- Base of a small indoor rolling toy; 200,000 a year. Datum: floor and centre line, y rearward, mm.
- Turret, 34 across, turns about (0, -8). Its 9 mm radius ring presses up at z 19.6 with 1.5 N.
- Gearbox: seats z 24, screws (±9.8, -17.8), (±9.8, 37.8); 10 mm boss reaches down to z 19.3 round the turret axis.
- Console: seat z 8, screws (±33, -6.5), (±33, 15).
- Rear housing: joints z 25, screws (±36, 32), (±26.5, 65.2), sharing 90 N upward, or a level push of 30 N on the figure's head at z 140. Seam climbs from y 2, z 8 to y 73.4, z 26.5.
- Three AA cells across, y 20, 34.75, 49.5, z 12.25, between 0.4 mm contacts at x ±27.2; door screw (34, 42); two 5 mm door tabs hook in at the bay's -x end, y 23.5 and 46.
- Idler axle 2 mm, y 65.1, z 6; 12 mm wheels at x ±17.5. The rear housing's fins at x ±13 reach down to z 7.25 and keep the axle from rising.
- Lever pivot (0, 49), z 21.3; the gearbox's crank pin swings its 7 mm wide eye, 19.5 mm ahead, by 11.8° each way, and a peg just beyond each end sets it for assembly; switch (33.4, 56.3); circuit board z 27, screws (18.5, 47.5), (34, 42).

Nearly every neighbour needs its own seat, so one ABS moulding carries them all; at this volume its tool pays. Walls are 1.4 mm.

Turret well, cell bay and screw wells all open downward, so one mould half forms them without slides. The turret well leaves about 1 mm round the turret, and its roof is the flat face that the ring runs on. A rib ties the well to the cell bay.

In the bay, cheeks at both ends hold the contacts in slots, and two ribs hang from the roof between the cells. The rear housing's pull comes to 22.5 N a screw, and goes into four columns with filleted roots. The push on the head is harder on them: 30 N x 115 mm over the joints, held across 33.2 mm by two screws, pulls each with 52 N. On a column's 23 mm² that is 2.2 MPa, which ABS carries easily.

The idler axle drops into two saddles with 2.15 mm slots, open at the top. One boss at (34, 42) takes the door's screw from below and a board screw from above. Most inside corners are rounded by about half the wall.

CAD program (CadQuery, mm):

```python
"""Chassis."""

from math import radians, tan
import cadquery as cq

THIN = 1.4  # chassis, gearbox and turret
DRAFT = 0.6  # bosses, ribs and bores
LEAD_IN = 0.3
CORNER_R, ROOT_R = THIN / 2, 0.5  # inside corners between thin walls, and the roots of ribs and bosses
PILOT, CLEAR, BOSS_D = 1.75, 2.6, 4.8
WELL_D, TOWER_D, SEAT, SPIGOT = 5.0, 7.4, 1.4, 1.0  # a well takes the screw's head, and its tower's tip the boss
BASE_Z = 8
PEDESTAL_HALF = 39.5
CONSOLE_SCREWS = [(x, y) for x in (-33, 33) for y in (-6.5, 15)]
WING_FRONT, WING_REAR = (42, 2), (56.5, 73.4)  # corners of the rear housing, x and y
WING_SEAM_Z = 26.5
BELLY_Z, BELLY_HALF, ROOF_Z = 3.5, 39.5, 21
STEP = [(10, -28.5), (25.2, -22.5), (25.2, -12), (37.5, -12), (37.5, 18)]  # half outline of the chassis under the console
HOUSING_SCREWS = [(-36, 32), (36, 32), (-26.5, 65.2), (26.5, 65.2)]
HOUSING_JOINT_Z = 25
SWITCH_AT, SWITCH_Z = (33.4, 56.3), 7
SWITCH_SIZE = (6.7, 12.8, 6.5)
SWITCH_LEVER = 3.9
SWITCH_TRAVEL = 2.2
CELL_PITCH = 14.75
CELL_Z = 12.25
BAY_Y, BAY_HALF, BAY_W, CHEEK = 34.75, 27.7, 44.5, 1.55
CELLS_Y = [BAY_Y - CELL_PITCH, BAY_Y, BAY_Y + CELL_PITCH]
CELL_RIBS_Y = [BAY_Y - CELL_PITCH / 2, BAY_Y + CELL_PITCH / 2]
CONTACT_T = 0.4
CONTACT_W = 11
CONTACT_TAG = (3.2, 5.2, 3.6)
CONTACT_X = BAY_HALF - 0.1 - CONTACT_T
CONTACTS = [(1, CELLS_Y[0], 1), (-1, CELLS_Y[2], 1), (-1, CELL_RIBS_Y[0], 2), (1, CELL_RIBS_Y[1], 2)]  # end of the bay, y, cells spanned
DOOR_SCREW, DOOR_LUG_Z, DOOR_TABS_Y, DOOR_TAB_W = (34, 42), 7, (23.5, 46), 5
CAPTIVE_L = 10
SHAFT_D = 2
TURRET_AT = (0, -8)
TURRET_R = 17
NECK_D = 7
IDLER_R = 6
IDLER_W = 3
IDLER_X = 17.5
IDLER_Y = 65.1
SADDLE_X = 13
MODULE = 0.5
PINION_TEETH = 12
GEAR_TEETH = 36
DRIVE_TEETH = 42
STAGE = MODULE * (PINION_TEETH + GEAR_TEETH) / 2
SHARED_AT = (0, TURRET_AT[1] + MODULE * (PINION_TEETH + DRIVE_TEETH) / 2)
CRANK_AT = (0, SHARED_AT[1] + 2 * STAGE)
CASE_Z = 24
CASE_MOUNTS = [(9.8, -17.8), (-9.8, -17.8), (9.8, 37.8), (-9.8, 37.8)]
WAIST_AT = (0, 49)
LEVER_REACH = WAIST_AT[1] - CRANK_AT[1]
LEVER_Z = 21.3
LEVER_T = 2
LEVER_EYE_W = 7
LEVER_STOP = 12.8
SOUND_AT = (30, 48.8)
SOUND_Z = 27
SOUND_HOLES = [(SOUND_AT[0] - 11.5, SOUND_AT[1] - 1.3), DOOR_SCREW]


def slope(angle):
    return tan(radians(angle))


def turned(*profile):
    """A body of revolution about Z through (radius, height) corners."""
    return cq.Workplane("XZ").polyline(profile).close().revolve(360, (0, 0, 0), (0, 1, 0))


def boss(d, root, tip, at=(0, 0), draft=DRAFT):
    """A round boss, or the pin that forms a hole: d at its tip, and wider by the draft toward its root."""
    body = turned((0, root), (d / 2 + abs(tip - root) * slope(draft), root), (d / 2, tip), (0, tip))
    return body.translate((*at, 0))


def bore(d, mouth, end, at=(0, 0), draft=0):
    """A pin hole, d at its end, with a lead-in at its mouth."""
    way, r = LEAD_IN if end > mouth else -LEAD_IN, d / 2 + abs(end - mouth) * slope(draft)
    body = turned((0, mouth), (r + LEAD_IN, mouth), (r, mouth + way), (d / 2, end), (0, end))
    return body.translate((*at, 0))


def pilot(mouth, end, at=(0, 0)):
    """The hole in which a tapping screw forms its thread."""
    return bore(PILOT, mouth, end, at, DRAFT)


def rib(w, l, root, tip, at=(0, 0), draft=DRAFT):
    """A block, w by l at its tip and wider by the draft toward its root."""
    grow = abs(tip - root) * slope(draft)
    return (
        cq.Workplane("XY", origin=(*at, root))
        .rect(w + 2 * grow, l + 2 * grow)
        .workplane(offset=tip - root)
        .rect(w, l)
        .loft(ruled=True)
    )


def crowned(body, r, way=1):
    """A body with the rim of its upper (way = 1) or lower end rounded."""
    return body.faces(">Z" if way > 0 else "<Z").edges().fillet(r)


def rooted(body, z, r=ROOT_R, way=1):
    """A boss, rib or wall with a fillet all round its root, where it stands on (way = 1) or hangs from a face at height z."""
    plate = cq.Workplane("XY", origin=(0, 0, z - way * 2.5)).box(400, 400, 5)
    footed = (
        plate.union(body)
        .edges()
        .filter(lambda e: abs(e.Center().z - z) < 1e-3 and e.Length() < 200)
        .fillet(r)
    )
    return footed.cut(plate)


def shrunk(corners, inset):
    """The corners of an anticlockwise outline, each side moved in by inset."""
    moved = []
    for before, here, after in zip(corners[-1:] + corners[:-1], corners, corners[1:] + corners[:1]):
        a = (cq.Vector(*here) - cq.Vector(*before)).normalized()
        b = (cq.Vector(*after) - cq.Vector(*here)).normalized()
        step = cq.Vector(-a.y - b.y, a.x + b.x) * (inset / (1 + a.dot(b)))
        moved.append((here[0] + step.x, here[1] + step.y))
    return moved


def both_sides(half):
    return [*half, *((-x, y) for x, y in reversed(half) if x)]


def tray(corners, root, tip, inset=0, r=1, draft=1):
    """A drafted prism whose outline at its root is corners, moved in by inset."""
    outlines = []
    for z, step in ((root, inset), (tip, inset + abs(tip - root) * slope(draft))):
        points = shrunk(corners, step)
        outline = cq.Sketch().polygon([*points, points[0]]).vertices().fillet(r)
        outlines.append(outline.moved(cq.Location(cq.Vector(0, 0, z))))
    return cq.Workplane("XY").placeSketch(*outlines).loft(ruled=True)


def tower(at, root, joint):
    """The column round a screw well; its tip takes the other piece's boss as a spigot."""
    socket = boss(BOSS_D + 0.25, joint + SPIGOT, joint, at, draft=8)
    return boss(TOWER_D, root, joint + SPIGOT, at).cut(socket)


def well(at, mouth, joint):
    """A screw well from mouth to the seat under joint, with the hole for the shank."""
    return boss(WELL_D, mouth, joint - SEAT, at).union(boss(CLEAR, joint - SEAT, joint, at, draft=0))


def beyond(point, outward):
    """All that lies on the outward side of a plane through point."""
    return cq.Workplane(cq.Plane(origin=point, normal=outward)).rect(600, 600).extrude(300)


WING_SIDE = cq.Vector(WING_REAR[1] - WING_FRONT[1], WING_FRONT[0] - WING_REAR[0], 0).normalized()  # the flared side's outward direction
WING_SEAM = cq.Vector(0, BASE_Z - WING_SEAM_Z, WING_REAR[1] - WING_FRONT[1]).normalized()  # the seam's upward direction


def wing(inset):
    """The flared body behind the console, under its seam; its walls lean in from the seam."""
    front = cq.Vector(0, WING_FRONT[1], BASE_Z)
    corner = cq.Vector(*WING_REAR, WING_SEAM_Z)
    edge = corner - cq.Vector(*WING_FRONT, BASE_Z)
    land = corner - cq.Vector(0, 0, 1.5)
    faces = [
        (corner, edge.cross(cq.Vector(0, 0, 1) + WING_SIDE * slope(1))),
        (corner, cq.Vector(0, 1, -slope(1))),
        (front, cq.Vector(0, -1, -slope(1))),
        (cq.Vector(0, 0, BELLY_Z), cq.Vector(0, 0, -1)),
        (land, edge.cross(land - cq.Vector(BELLY_HALF, WING_REAR[1], BELLY_Z))),
    ]
    body = cq.Workplane("XY").box(140, 180, 100)
    for place, outward in faces:
        for hand in (1, -1) if abs(outward.x) > 0 else (1,):
            normal = cq.Vector(hand * outward.x, outward.y, outward.z).normalized()
            body = body.cut(beyond(cq.Vector(hand * place.x, place.y, place.z) - normal * inset, normal))
    if inset:  # inside corners
        back = body.faces(">Y").edges("not |X")
        body = body.faces("<Z").edges("not <Y").add(back).fillet(inset / 2)
    return body.cut(beyond(front + WING_SEAM * (1 if inset else 0), WING_SEAM))


def chassis_form(inset=0):
    step = tray(both_sides(STEP), BASE_Z + bool(inset), BELLY_Z + inset, inset, r=3 - inset, draft=2)
    return wing(inset).union(crowned(step, inset / 2, -1) if inset else step)


def cell_bay(half, low, grow=0):
    """The room for the cells, grown all round, with rounded corners"""
    bay = rib(2 * (half + grow), BAY_W + 2 * grow, low, ROOF_Z - THIN + grow, (0, BAY_Y))
    return bay.edges("not <Z").fillet(CORNER_R + min(grow, ROOT_R))


def chassis_hollows(grow=0):
    """What is sunk into the chassis from below: turret well, cell bay, the door's lug, the switch's recess and the screw wells. With grow, the walls round them"""
    low = BELLY_Z + grow / 2 if grow >= THIN else 0
    floor = BELLY_Z + THIN

    def on(z, body, r=ROOT_R):
        return rooted(body, z, r) if grow >= THIN else body

    turret_well = boss(2 * (TURRET_R + 0.9 + grow), low, ROOF_Z - THIN + grow, TURRET_AT)
    hollows = (
        on(floor, crowned(turret_well, CORNER_R + min(grow, ROOT_R)), CORNER_R)
        .union(on(floor, cell_bay(BAY_HALF, low, grow), CORNER_R))
        .union(rib(9, 7 + 2 * grow, low, BELLY_Z + THIN + 0.1 + grow, (DOOR_SCREW[0] - 4.5, DOOR_SCREW[1])))
        .union(boss(7.8 + 2 * grow, low, DOOR_LUG_Z + grow, DOOR_SCREW))
        .union(rib(SWITCH_SIZE[0] + 2 * grow, SWITCH_SIZE[1] + 2 * grow, low, SWITCH_Z - THIN + grow, SWITCH_AT))
    )
    for at in CASE_MOUNTS:
        hollows = hollows.union(on(ROOF_Z, boss(WELL_D + 1.7 * grow, ROOF_Z - THIN, CASE_Z - SEAT + grow, at)))
    for at in CONSOLE_SCREWS:
        hollows = hollows.union(on(floor, boss(WELL_D + 1.7 * grow, low, BASE_Z - SEAT + grow, at)))
    return hollows


def console_seat():
    """What is taken from the chassis' rim where the console stands on it."""
    return rib(2 * PEDESTAL_HALF + 0.4, 8, BASE_Z + 3, BASE_Z, (0, WING_FRONT[1] + 2))


floor, ceiling = BELLY_Z + THIN, ROOF_Z - THIN
chassis = chassis_form().cut(chassis_form(THIN)).cut(console_seat()).union(chassis_hollows(THIN))
chassis = chassis.union(rib(15, 2.4, floor - 0.5, ceiling, (0, BAY_Y - BAY_W / 2 - THIN - 0.6)))  # joins the turret's well to the bay
for at in HOUSING_SCREWS:
    chassis = chassis.union(rooted(tower(at, floor - 0.5, HOUSING_JOINT_Z), floor))
chassis = chassis.union(boss(BOSS_D, DOOR_LUG_Z + 1, SOUND_Z, DOOR_SCREW))  # takes the door's screw from below, and one of the sound board's from above
chassis = chassis.cut(chassis_hollows())
chassis = chassis.cut(pilot(DOOR_LUG_Z, DOOR_LUG_Z + CAPTIVE_L - 0.3, DOOR_SCREW))
for at in HOUSING_SCREWS:
    chassis = chassis.cut(well(at, BELLY_Z, HOUSING_JOINT_Z))
for at, z in [*((at, CASE_Z) for at in CASE_MOUNTS), *((at, BASE_Z) for at in CONSOLE_SCREWS)]:
    chassis = chassis.cut(boss(CLEAR, z - SEAT, z, at, draft=0))
chassis = chassis.cut(bore(NECK_D + 3.3, ROOF_Z, ceiling, TURRET_AT))

for end in (-1, 1):  # cheeks at the ends of the bay, in which the contacts slide
    cheek = rib(3, BAY_W + 0.6, ceiling + 0.2, floor, (end * (BAY_HALF - 1.2), BAY_Y))
    chassis = chassis.union(cheek.cut(cell_bay(BAY_HALF - CHEEK, 0)))
for y in CELL_RIBS_Y:
    chassis = chassis.union(rooted(rib(2 * BAY_HALF - 12, 1.1, ceiling, CELL_Z + 3, (0, y), draft=2), ceiling, way=-1))
for end, y, cells in CONTACTS:
    wide = CONTACT_W + (cells - 1) * CELL_PITCH
    chassis = chassis.cut(rib(CONTACT_T + 0.1, wide + 0.2, BELLY_Z, ceiling, (end * (CONTACT_X + CONTACT_T / 2 + 0.05), y)))
    chassis = chassis.cut(rib(3, wide - 2, BELLY_Z, ceiling, (end * (CONTACT_X - 1.3), y)))
    for k in range(cells):
        across = (k - (cells - 1) / 2) * CELL_PITCH
        chassis = chassis.cut(rib(1.2, CONTACT_TAG[0] + 0.4, ceiling, ROOF_Z, (end * (CONTACT_X - 0.1), y + across), draft=0))

for y in DOOR_TABS_Y:
    chassis = chassis.cut(rib(4, DOOR_TAB_W + 0.5, BELLY_Z, BELLY_Z + 2 * THIN + 0.2, (-BAY_HALF + 0.3, y), draft=3))
for y in DOOR_TABS_Y:  # flats for the door's tabs
    chassis = chassis.cut(rib(2, DOOR_TAB_W + 0.5, floor + 1, floor, (-BAY_HALF - THIN - 1, y)))

chassis = (
    chassis.union(rib(SWITCH_SIZE[0] + 2.5, SWITCH_SIZE[1] + 2.5, SWITCH_Z, SWITCH_Z + 4, SWITCH_AT))
    .cut(rib(SWITCH_SIZE[0] + 0.2, SWITCH_SIZE[1] + 0.2, SWITCH_Z + 4, SWITCH_Z, SWITCH_AT))
    .cut(rib(SWITCH_LEVER + 0.8, SWITCH_LEVER + SWITCH_TRAVEL + 1, SWITCH_Z - THIN, SWITCH_Z, SWITCH_AT))
)

for side in (-1, 1):
    saddle = (side * SADDLE_X, IDLER_Y)
    chassis = (
        chassis.cut(rib(IDLER_W + 1.6, 2 * IDLER_R + 0.4, floor + CORNER_R, BELLY_Z, (side * IDLER_X, IDLER_Y)))
        .union(rib(3, 5, floor - 0.5, IDLER_R + 0.9, saddle))
        .cut(rib(4, SHAFT_D + 0.15, IDLER_R + 1, floor + 0.05, saddle, draft=0))
    )

chassis = chassis.union(boss(8, ROOF_Z - 0.5, LEVER_Z, WAIST_AT))
chassis = chassis.union(boss(2.6, LEVER_Z, LEVER_Z + 0.9, WAIST_AT, draft=10))
for side in (-1, 1):  # the lever is laid against one of these pegs, with the crank at its mark, so that the pin meets the slot
    peg = boss(2.4, ROOF_Z - 0.5, LEVER_Z + LEVER_T, (side * (LEVER_EYE_W / 2 + 1.25), -LEVER_REACH))
    chassis = chassis.union(peg.rotate((0, 0, 0), (0, 0, 1), side * LEVER_STOP).translate((*WAIST_AT, 0)))

chassis = chassis.union(rooted(boss(BOSS_D, ROOF_Z, SOUND_Z, SOUND_HOLES[0]), ROOF_Z))
for at in SOUND_HOLES:
    chassis = chassis.cut(pilot(SOUND_Z, ROOF_Z, at))

result = chassis
```
